Stacked 38 mm long, this sheet forms the ring that closes the magnetic path round twelve stator teeth, and passes half of each tooth's 0.34 mWb at up to 417 Hz. It slides along the axis over teeth at 30° pitch. From the axis, each tooth has a face 6.2 mm wide at 33.16 mm and a dovetail from there to 34.7 mm, 3.8 mm wide at the neck and 4.6 mm at the end; the bobbins on the teeth end in flanges 15.8 mm wide at 33.14 mm. An aluminium housing with a 74.0 mm bore is shrunk on outside and must still grip at 110 °C. Yearly need: 5.4 million, 108 to a motor.

The ring has to fit between the bobbins and the housing, so its thickness is mostly given. Flats at 33.2 mm clear the bobbin flanges by 0.06 mm. The corners between flats have a 3 mm radius, which still leaves 16.2 mm of flat for a 15.8 mm flange. At those corners 2.8 mm of steel remains, and half a tooth's flux runs there at about 1.6 T.

The outside is 74.08 mm. Between 20 and 110 °C the aluminium outgrows the steel by 11e-6 × 74 × 90 = 0.073 mm, so 0.08 mm of interference just holds.

The dovetail slots have 0.1 mm on each flank for sliding, and 0.04 mm at the butt. I use 0.35 mm M270-35A for the 417 Hz flux, with bonding varnish. One compound die cuts rim and opening in the same stroke, which keeps the ring concentric.

The part in build123d (millimetres):

```python
"""Yoke lamination."""

import math
from build123d import *

STATOR_SEAT_D = 74
STATOR_SHEET = 0.35
TEETH = 12
STATOR_OD = STATOR_SEAT_D + 0.08
YOKE_FLAT = 33.2
YOKE_CORNER_R = 3
DOVETAIL_NECK, DOVETAIL_W, DOVETAIL_END, BUTT_PLAY, FLANK_PLAY = 3.8, 4.6, 34.7, 0.04, 0.1
SHEET_R = 0.25


def tan(degrees):
    return math.tan(math.radians(degrees))


def turned(point, degrees):
    c, s = math.cos(math.radians(degrees)), math.sin(math.radians(degrees))
    return (point[0] * c - point[1] * s, point[0] * s + point[1] * c, *point[2:])


def rounded(before, corner, after):
    """Start, middle, end and centre of the arc that rounds a corner (x, y, radius)."""
    at = Vector(*corner[:2])
    u, v = ((Vector(*p[:2]) - at).normalized() for p in (before, after))
    half, middle = math.radians(u.get_angle(v)) / 2, (u + v).normalized()
    leg, centre = corner[2] / math.tan(half), at + middle * (corner[2] / math.sin(half))
    return at + u * leg, centre - middle * corner[2], at + v * leg, centre


def figure(corners, plane=Plane.XY):
    """A polygon; a third number rounds that corner."""
    turns = [rounded(corners[k - 1], c, corners[(k + 1) % len(corners)])[:3] if len(c) > 2 else (Vector(*c),) for k, c in enumerate(corners)]
    edges = []
    for before, turn in zip(turns[-1:] + turns, turns):
        edges.append(Edge.make_line(before[-1], turn[0]))
        if len(turn) > 1:
            edges.append(Edge.make_three_point_arc(*turn))
    face = Face(Wire(edges))
    return plane * (face if face.normal_at().Z > 0 else -face)


def dovetail(butt=0.0, flank=0.0):
    """One flank of a tooth's end, from the yoke's flat outwards."""
    return [(YOKE_FLAT - BUTT_PLAY + butt, DOVETAIL_NECK / 2 + flank, SHEET_R), (DOVETAIL_END + butt, DOVETAIL_W / 2 + flank, SHEET_R)]


def all_round(half, count):
    """An outline from the upper half of one of its sectors, given from the outside of the sector to its middle."""
    sector = [(c[0], -c[1], *c[2:]) for c in half] + half[::-1]
    return [turned(c, 360 * k / count) for k in range(count) for c in sector]


def slot_corners():
    return [turned((YOKE_FLAT, YOKE_FLAT * tan(180 / TEETH), YOKE_CORNER_R), 360 * k / TEETH) for k in range(TEETH)]


def yoke_opening():
    tooth = all_round(dovetail(BUTT_PLAY, FLANK_PLAY), TEETH)
    return [c for k, corner in enumerate(slot_corners()) for c in (*tooth[4 * k:4 * k + 4], corner)]


with BuildPart() as lamination:
    with BuildSketch():
        Circle(STATOR_OD / 2)
        add(figure(yoke_opening()), mode=Mode.SUBTRACT)
    extrude(amount=STATOR_SHEET)

result = lamination.part
```
